The robot's flippers are soft moulded arms, and each needs a backbone that drives it and survives a fall on its side. Origin: the flipper's pivot; x along the arm.

The drive hub has a 21.9 mm pilot and a 45 mm flange with five M3 screws at radius 18.5 mm, at 90, 120, 180, 240 and 270°. Toward the arm's end the flange curves away from the backbone at a radius of 180 mm.

The arm lies on the outer face. Its outline is 31 mm in radius at the pivot and tapers to ±16.5 mm at x 202; its bed is 2.5 mm deep. Ten M3 screws come in from outside, at (34, ±22.5), (79, ±18.5), (124, ±15), (169, ±12) and (191, ±9.5). A soft tip has a pocket 22.4 mm wide that ends at x 209.2.

The wheels are 4 mm behind the inner face. Drive torque reaches 18 N m. A side landing presses the arm onto the front wheel, 182.5 mm from the pivot. Wet, gritty use; 600 a year.

The two loads want opposite things: stiffness in the plane of the arm, and give across it. A thin flat plate has both. In its plane it is up to 58 mm wide, so 18 N m hardly loads it. Sideways it is a leaf spring that bends 4 mm until it lies on the wheel.

The hub's curve limits how sharply it bends. At 2.5 mm thick and 180 mm radius the surface stress is 71,700 x 1.25 / 181.25 = 494 MPa. That is just under the 503 MPa yield of 7075-T6; a thicker plate or 6061 would stay bent. The margin is small, and a fall from full height may still leave a slight set at the end of the curve.

The blank is cut by water jet, then drilled and tapped in a jig, and anodised. A laser would leave a softened, finely cracked edge on 7075, and at the hub this edge is bent almost to yield. Its outline stays 2 mm inside the arm's, and a 22 mm wide tongue runs on to x 209 to back the tip. A window at x 156 to 184 saves weight where bending is low.

The part in CadQuery (millimetres):

```python
"""Flipper plate. The backing plate that carries the flipper's load: stiff edgewise, where it drives, and a leaf spring sideways."""

from math import atan, cos, degrees, radians, sin, tan
import cadquery as cq

SIDES = (1, -1)  # left, right
CLEAR = {2: 2.4, 2.5: 2.9, 3: 3.4, 4: 4.5}
ROOT_R = 31
ARM_L = 202
ARM_END = 16.5
BOSSES = [(x, s * y) for x, y in ((34, 22.5), (79, 18.5), (124, 15), (169, 12), (191, 9.5)) for s in SIDES]
ROOT_HOLE = 22
ROOT_CIRCLE = 37
SPINE_T = 2.5
SPINE_INSET = 2
SPINE_END = 209
SPINE_WINDOW = (156, 184, 6, 5)  # where a landing bends it least: x from, x to, and the half widths there
ROOT_SCREW_ANGLES = (90, 120, 180, 240, 270)


def polar(r, angle):
    return r * cos(radians(angle)), r * sin(radians(angle))


ROOT_SCREWS = [polar(ROOT_CIRCLE / 2, a) for a in ROOT_SCREW_ANGLES]
ARM_SLOPE = degrees(atan((ROOT_R - ARM_END) / ARM_L))


def arm_outline(inset, end):
    """The flipper's outline from its round root to a square end."""
    r = ROOT_R - inset
    tangent = polar(r, 90 - ARM_SLOPE)
    half = tangent[1] - (end - tangent[0]) * tan(radians(ARM_SLOPE))
    return (
        cq.Workplane("XY")
        .moveTo(*tangent)
        .threePointArc((-r, 0), (tangent[0], -tangent[1]))
        .lineTo(end, -half)
        .lineTo(end, half)
        .close()
    )


x0, x1, w0, w1 = SPINE_WINDOW
tongue = (
    cq.Workplane("XY")
    .polyline([(ARM_L - 5, -11), (SPINE_END, -11), (SPINE_END, 11), (ARM_L - 5, 11)])
    .close()
    .extrude(SPINE_T)
    .edges("|Z and >X")
    .fillet(4)
)
window = (
    cq.Workplane("XY")
    .polyline([(x0, -w0), (x1, -w1), (x1, w1), (x0, w0)])
    .close()
    .extrude(SPINE_T)
    .edges("|Z")
    .fillet(4)
)
plate = (
    arm_outline(SPINE_INSET, ARM_L - 0.5)
    .extrude(SPINE_T)
    .union(tongue)
    .cut(window)
    .faces(">Z")
    .workplane(origin=(0, 0, SPINE_T))
    .hole(ROOT_HOLE + 0.2)
    .pushPoints(ROOT_SCREWS)
    .hole(CLEAR[3])
    .pushPoints(BOSSES)
    .hole(3)
)

result = plate
```
